A cast holder on a laboratory stand is locked by steel M6 thumbscrews, and each needs something for the hand to turn.

- Six to a stand, so 180,000 a year.
- Torque: 1 N m by finger and thumb, without strain.
- The screw's head is 7 mm in diameter, 7 mm long and knurled. Its M6 shank runs on below.
- The part may cover up to 2 mm of the shank below the head, no more.
- Two screws can stand 32 mm apart, side by side, and both must turn freely.
- It must not work loose on the screw.
- Room temperature; wiped with detergent and 70% ethanol.
- Low price.

1 N m is a lot for a round knob that relies on finger friction, so I give the hand two wings to push on. At 29 mm across, each tip needs 1000 / 29 = 34 N, and two knobs 32 mm apart still pass each other.

The knob is ABS, moulded over the screw's knurled head. It is 11 mm high and lens-shaped in plan: 11.5 mm wide in the middle, where it leaves 1.3 to 2 mm of plastic beside the head, and 5 mm at the tips. The top is arched and its edges are rounded by 0.8 mm for the fingers.

Solid wings would sink and cool slowly. Each is cored from below with a tapered pocket 8 mm deep, which leaves side walls of about 1.7 mm. A small hole in the crown is left by the pin that holds the screw down while the plastic flows round it.

The part in FreeCAD (millimetres):

```python
"""Wing knob."""

import math

import FreeCAD as App
import Part
from FreeCAD import Vector

PITCH = {4: 0.7, 5: 0.8, 6: 1, 8: 1.25}  # ISO metric coarse
CHAMFER = 0.5
BOSS_SCREW = (6, 40.5, 7, 7)
POINT = 0.65  # the tip's chamfer, in pitches
WING_L, WING_W, WING_TIP, WING_H, WING_Z = 29, 11.5, 5, 11, 38.5


def bar(d, length):
    part = Part.makeCylinder(d / 2, length)
    return part.makeChamfer(CHAMFER, [e for e in part.Edges if isinstance(e.Curve, Part.Circle)])


def thumbscrew(d, length, head_d, head_l):
    """The tip lies at z = 0; the head is knurled for the knob."""
    screw = Part.makeCylinder(d / 2, length)
    tip = min(screw.Edges, key=lambda e: e.CenterOfMass.z)
    screw = screw.makeChamfer(POINT * PITCH[d], [tip])
    head = bar(head_d, head_l).translated(Vector(0, 0, length))
    return screw.fuse(head).removeSplitter()


def make_boss_screw():
    return thumbscrew(*BOSS_SCREW)


def lens(length, width, tip, z):
    x, y = length / 2, tip / 2
    a, b, c, d = Vector(-x, y, z), Vector(x, y, z), Vector(x, -y, z), Vector(-x, -y, z)
    return Part.Wire([
        Part.Arc(a, Vector(0, width / 2, z), b).toShape(),
        Part.makeLine(b, c),
        Part.Arc(c, Vector(0, -width / 2, z), d).toShape(),
        Part.makeLine(d, a),
    ])


def rounded_polygon(points, radius):
    """Closed wire through the points, with its corners rounded."""
    corners = []
    for i, p in enumerate(points):
        u = (points[i - 1] - p).normalize()
        v = (points[(i + 1) % len(points)] - p).normalize()
        half = u.getAngle(v) / 2
        setback = radius / math.tan(half)
        middle = p + (u + v).normalize() * (radius / math.sin(half) - radius)
        corners.append((p + u * setback, middle, p + v * setback))
    edges = []
    for i, (start, middle, end) in enumerate(corners):
        edges.append(Part.Arc(start, middle, end).toShape())
        edges.append(Part.makeLine(end, corners[(i + 1) % len(corners)][0]))
    return Part.Wire(edges)


knob = Part.makeLoft([
    lens(WING_L, WING_W, WING_TIP, 0),
    lens(WING_L - 2, WING_W - 2.5, WING_TIP - 2, WING_H + 1),
], True)
# arched crown
knob = knob.common(Part.makeCylinder(60, 2 * WING_W, Vector(0, WING_W, WING_H - 60), Vector(0, -1, 0)))
# all edges but those of the underside
knob = knob.makeFillet(0.8, [e for e in knob.Edges if e.CenterOfMass.z > 1])

pockets = []
for z, inset in ((0, 0), (WING_H - 3, 0.6)):
    root, tip = 5.1 + inset / 2, WING_L / 2 - 1.8 - inset
    pockets.append(rounded_polygon([
        Vector(root, inset - 3.7, z),
        Vector(tip, inset - 1.5, z),
        Vector(tip, 1.5 - inset, z),
        Vector(root, 3.7 - inset, z),
    ], 0.8))
core = Part.makeLoft(pockets, True)
core = core.makeFillet(0.5, [e for e in core.Edges if e.CenterOfMass.z > WING_H - 3.01])
knob = knob.cut(core)
knob = knob.cut(core.mirror(Vector(0, 0, 0), Vector(1, 0, 0)))

knob = knob.cut(make_boss_screw().translated(Vector(0, 0, -WING_Z)))
# left by the pin that holds the screw down; its taper runs on 1 mm past the crown
knob = knob.cut(Part.makeCone(0.9, 1.2 + 0.3 / WING_H, WING_H + 1))

result = knob.removeSplitter()
Part.show(result)
```
